- Fairs the back of a propeller hub and covers its lock nut.
- Datum: the hub's aft face, 84 mm across.
- The stainless shaft sticks out 30 mm, with an M12 thread. On it sit a 24 mm washer and a nut 18 mm across flats, together 16.9 mm high.
- The surrounding duct ends 50 mm behind the datum. The part should stay inside that.
- The propeller turns both ways at about 300 rpm, and the part must not work loose.
- Seawater. Removable with hand tools, as the nut is behind it.
- Four a year.

The shaft already offers a thread beyond the nut, so the spinner screws straight onto it and needs no fixings in the hub. A recess 28 mm across and 18 mm deep clears nut and washer by 1 mm in height. The M12 thread starts there and grips the last 12 mm of shaft.

A propeller that reverses would loosen a plain thread. An M4 set screw comes in from the side at 25 mm and locks on the shaft. Its head end lies in a 7 mm spot-faced hole, so nothing sticks out into the flow. Bare on the shaft, the screw would bruise the thread over which spinner and nut must come off. So a nylon pad 3 mm across and 3 mm long goes in ahead of it, and the screw is 8 mm long.

Outside, the part matches the hub at 84 mm for 6 mm, then closes with a 50 mm arc to a small flat end. At 46 mm long it stays 4 mm inside the duct. Everything but the side hole is round, so it is turned from bar in 6061-T6 and anodised against the sea. In the threads that coat wears through, and seawater would then seize the aluminium to the stainless steel. So the M12 thread is greased at each fitting, and the set screw goes in with light thread lock, which also keeps the water out.

The part in build123d (millimetres):

```python
"""Spinner."""

from math import cos, hypot, radians, sin
from build123d import *

UNF = 12.7
PITCH = {3: 0.5, 4: 0.7, 5: 0.8, 6: 1, 8: 1.25, 10: 1.5, 12: 1.75, 16: 2, UNF: 1.27}
PROP_HUB_R = 42
SPINNER_L = 46
SPINNER_SCREW_AT = 25


def polar(r, azimuth):
    return r * cos(radians(azimuth)), r * sin(radians(azimuth))


def facing(at, way):
    """A place whose z points along way."""
    return Location(Plane(at, z_dir=way))


def spots(points, z, way=1):
    return [facing((x, y, z), (0, 0, way)) for x, y in points]


def radial(r, azimuths, z):
    return [facing((*polar(r, a), z), (*polar(1, a), 0)) for a in azimuths]


def bevel(r, z, size=0.5):
    """A chamfered corner of a profile."""
    return r, z, 0, size


def corners(profile):
    """A profile's points as (r, z, radius of the arc that ends there), with the chamfers worked in."""
    out = []
    for before, point, after in zip([profile[-1], *profile], profile, [*profile[1:], profile[0]]):
        if len(point) < 4:
            out.append((*point, 0)[:3])
            continue
        for other in (before, after):
            share = point[3] / hypot(other[0] - point[0], other[1] - point[1])
            out.append((point[0] + (other[0] - point[0]) * share, point[1] + (other[1] - point[1]) * share, 0))
    return out


def half_section(profile):
    points = corners(profile)
    with BuildSketch(Plane.XZ) as sketch:
        with BuildLine():
            for a, b in zip([points[-1], *points], points):
                RadiusArc(a[:2], b[:2], -b[2]) if b[2] else Line(a[:2], b[:2])
        make_face()
    return sketch.sketch


def turned(*profile, mode=Mode.ADD):
    """Revolves an anticlockwise (r, z) profile about z; a third number is the radius of a convex arc."""
    revolve(half_section(profile), Axis.Z, mode=mode)


def drill(places, d, depth, point=False, thread=None, sink=0, reamed=False):
    """Holes that go in along -z of each place. thread: (diameter, depth); sink: a countersink's diameter."""
    profile = [(0, -depth - (0.3 * d if point else 0)), (d / 2, -depth)]
    if thread and thread[1] < depth:
        profile += [(d / 2, -thread[1]), (thread[0] / 2, -thread[1])]
    elif thread:
        profile[1] = (thread[0] / 2, -depth)
    profile += [(d / 2, (d - sink) / 2), (sink / 2, 0)] if sink else [(profile[-1][0], 0)]
    bit = Solid.revolve(half_section([*profile, (0, 0)]).face(), 360, Axis.Z)
    with Locations(*places):
        add(bit, mode=Mode.SUBTRACT)


def tap(places, d, depth, through=False):
    drill(places, round(d - PITCH[d] + 0.01, 1), depth + (0 if through else 2.5 * PITCH[d]), not through, (d, depth))


with BuildPart() as part:
    turned(bevel(14, 0), (PROP_HUB_R, 0), (PROP_HUB_R, 6), (8, SPINNER_L, 50), (0, SPINNER_L), (0, 18), (14, 18))
    tap(spots([(0, 0)], 18, -1), 12, 14)
    drill(radial(PROP_HUB_R, [90], SPINNER_SCREW_AT), 7, PROP_HUB_R - 17)  # milled spot face
    tap(radial(17, [90], SPINNER_SCREW_AT), 4, 14)  # a set screw locks it against the propeller's drag

result = part.part
```
